- Floor of a 20.7 kg quadcopter. It joins four arm roots above it to four legs below, and carries the payload.
- Datum: middle of the aircraft; x right, y forward.
- Arms leave at 38.4° to the x axis, front and rear. Each root has M4 bolts 64 and 108 mm out, 16 mm to either side, and 3 mm dowels 92 mm out, 14 mm to either side.
- M4 standoffs: (±23, 116), (±42, -120), (±42, -186).
- Video transmitter, 37 mm square: centred at (0, -156), M3 on 30.5 x 30.5.
- Payload: 12 kg on 25 mm webbing at y = 78 and y = -80. Its centre of mass is at y = 20, so the front webbing takes 63% of the load.
- Worst load: a landing at 24 g. Each leg pushes up with 1,200 N while the payload pulls down with 2.8 kN.
- Outdoors, wet grass. Low mass matters.
- Carbon sheet is not available.
- 1,000 a year.

The landing decides this plate: 2.8 kN hangs at the webbing stations while the legs push up at the roots. Without carbon sheet I take 7075-T6, 3 mm thick, for its 503 MPa yield. The inner root bolts at the front are estimated at up to 480 MPa, so a drop test must confirm it.

It is routed from sheet. The outline is 98 mm wide along the body and swells into a lobe at each arm root, where the bolts need metal around them. Between the lobes it draws in. Windows with 4 mm corners remove metal between the load paths, and a 26 x 14 mm window under each arm root drains it.

Four slots, 28 x 5 mm at x = ±38, pass the webbing. Square edges can cut it, which would drop the payload, so the slots have a 1 mm radius all round on both faces. Bolt holes are 4.2 mm and leave location to the dowels, whose holes are 3.05 mm.

CAD program (FreeCAD, mm):

```python
"""Bottom plate."""

import math
import FreeCAD as App
import Part
from FreeCAD import Vector

MOTOR_X, MOTOR_Y = 315, 250
ARM_ANGLE = math.degrees(math.atan2(MOTOR_Y, MOTOR_X))
ROTORS = [("front left", -1, 1, -1, 10), ("front right", 1, 1, 1, 37), ("rear right", 1, -1, -1, 108), ("rear left", -1, -1, 1, 90)]
BOTTOM_T = 3
M3_CLEAR = 3.2
M4_CLEAR = 4.2
DOWEL_SLIP = 3.05
STACK = 30.5  # standard 30.5 x 30.5 pattern of flight controllers and video transmitters
BOLT_INNER, BOLT_OUTER, BOLT_V = 64, 108, 16  # root bolts
DOWEL_U, DOWEL_V = 92, 14  # from the arm root through this plate into the leg, which fits one way only
BODY_HALF, NOSE_HALF, TAIL_Y = 49, 29, -193
LOBE_U, LOBE_V, LOBE_R = 116, 22.5, 8
WAIST = [(101, 18), (74, -13), (94, -36)]
SHOULDER_Y, HIP_Y = 98, -90  # where the front and rear lobes meet the body
CHIN_Y = 124
WINDOW_R = 4
NOSE_POST, TAIL_POST, MID_POST = (23, 116), (42, -186), (42, -120)
BOTTOM_WINDOWS = [(0, 107, 26, 18), (0, -9, 58, 98), (0, -116, 64, 32), (-58, -1, 22, 34), (58, -1, 22, 34), (-34, -155, 18, 38), (34, -155, 18, 38)]  # x, y, width, length
ROOT_DRAIN = (26, 14)  # a window under each arm root
PAYLOAD_STRAP_Y, PAYLOAD_SLOT = (78, -80), (38, 5, 28)  # two stations for 25 mm webbing: x, width, length
SLOT_ROUND = 1  # on both faces, so that the slots don't cut the webbing
VTX_Y = -156


def on_arm(u, v, side=1, end=1):
    """The plan position of a point of an arm; v counts toward the waist."""
    c, s = math.cos(math.radians(ARM_ANGLE)), math.sin(math.radians(ARM_ANGLE))
    return side * (u * c + v * s), end * (u * s - v * c)


def both_sides(points):
    return [(side * x, y) for x, y in points for side in (-1, 1)]


def on_all_arms(u, v):
    return [on_arm(u, v, side, end) for _, side, end, _, _ in ROTORS]


def square(pitch, y=0):
    return [(i * pitch / 2, y + j * pitch / 2) for i in (-1, 1) for j in (-1, 1)]


ARMS = [math.degrees(math.atan2(end * MOTOR_Y, side * MOTOR_X)) for _, side, end, _, _ in ROTORS]
SHORT_POSTS = on_all_arms(BOLT_INNER, -BOLT_V)
ROOT_NUTS = on_all_arms(BOLT_INNER, BOLT_V)
CORNER_BOLTS = on_all_arms(BOLT_OUTER, BOLT_V) + on_all_arms(BOLT_OUTER, -BOLT_V)
LONG_POSTS = both_sides([NOSE_POST, MID_POST, TAIL_POST])
LOBES = [on_arm(LOBE_U, -LOBE_V), on_arm(LOBE_U, LOBE_V), *WAIST, on_arm(LOBE_U, LOBE_V, 1, -1), on_arm(LOBE_U, -LOBE_V, 1, -1)]
DOWELS = [(DOWEL_U, v) for v in (-DOWEL_V, DOWEL_V)]
DOWEL_PLACES = [on_arm(u, -side * end * v, side, end) for _, side, end, _, _ in ROTORS for u, v in DOWELS]


def rounded_polygon(points, radius):
    """A face with an arc at each corner."""
    points = [Vector(px, py, 0) for px, py in points]
    corners = []
    for i, p in enumerate(points):
        back = (points[i - 1] - p).normalize()
        ahead = (points[(i + 1) % len(points)] - p).normalize()
        half = back.getAngle(ahead) / 2
        inward = (back + ahead).normalize()
        reach = radius / math.tan(half)
        corners.append((p + back * reach, p + inward * (radius / math.sin(half) - radius), p + ahead * reach))
    edges = []
    for i, (start, middle, end) in enumerate(corners):
        edges.append(Part.Arc(start, middle, end).toShape())
        edges.append(Part.LineSegment(end, corners[(i + 1) % len(corners)][0]).toShape())
    return Part.Face(Part.Wire(edges))


def symmetric(right_half, radius):
    """An outline from its right half, front to rear, with rounded corners."""
    return rounded_polygon([(-x, y) for x, y in right_half] + right_half[::-1], radius)


def window(x, y, width, length):
    w, h = width / 2, length / 2
    return rounded_polygon([(x - w, y - h), (x + w, y - h), (x + w, y + h), (x - w, y + h)], WINDOW_R)


def strap_slot(x, y, width, length):
    r = width / 2
    h = length / 2 - r
    a, b = Vector(x + r, y - h, 0), Vector(x + r, y + h, 0)
    c, d = Vector(x - r, y + h, 0), Vector(x - r, y - h, 0)
    return Part.Face(Part.Wire([
        Part.LineSegment(a, b).toShape(),
        Part.Arc(b, Vector(x, y + h + r, 0), c).toShape(),
        Part.LineSegment(c, d).toShape(),
        Part.Arc(d, Vector(x, y - h - r, 0), a).toShape(),
    ]))


def holes(places, diameter):
    return [Part.makeCylinder(diameter / 2, BOTTOM_T, Vector(px, py, 0)) for px, py in places]


x, width, length = PAYLOAD_SLOT
up = Vector(0, 0, BOTTOM_T)
plate = symmetric([(NOSE_HALF, CHIN_Y), (NOSE_HALF, SHOULDER_Y + 8), (BODY_HALF, SHOULDER_Y), *LOBES, (BODY_HALF, HIP_Y), (BODY_HALF, TAIL_Y)], LOBE_R).extrude(up)

openings = [window(*row) for row in BOTTOM_WINDOWS]
openings += [strap_slot(sx, sy, width, length) for sx, sy in both_sides([(x, y) for y in PAYLOAD_STRAP_Y])]
drain = window((BOLT_INNER + BOLT_OUTER) / 2, 0, *ROOT_DRAIN)
openings += [drain.rotated(Vector(0, 0, 0), Vector(0, 0, 1), arm) for arm in ARMS]

cutters = [face.extrude(up) for face in openings]
cutters += holes(SHORT_POSTS + ROOT_NUTS + CORNER_BOLTS + LONG_POSTS, M4_CLEAR)
cutters += holes(DOWEL_PLACES, DOWEL_SLIP)
cutters += holes(square(STACK, VTX_Y), M3_CLEAR)
plate = plate.cut(cutters)

slot_rims = [e for e in plate.Edges
             if e.BoundBox.ZLength < BOTTOM_T / 2
             and abs(abs(e.CenterOfMass.x) - x) < width
             and min(abs(e.CenterOfMass.y - y) for y in PAYLOAD_STRAP_Y) < length / 2 + 1]
plate = plate.makeFillet(SLOT_ROUND, slot_rims)

result = plate
Part.show(result)
```
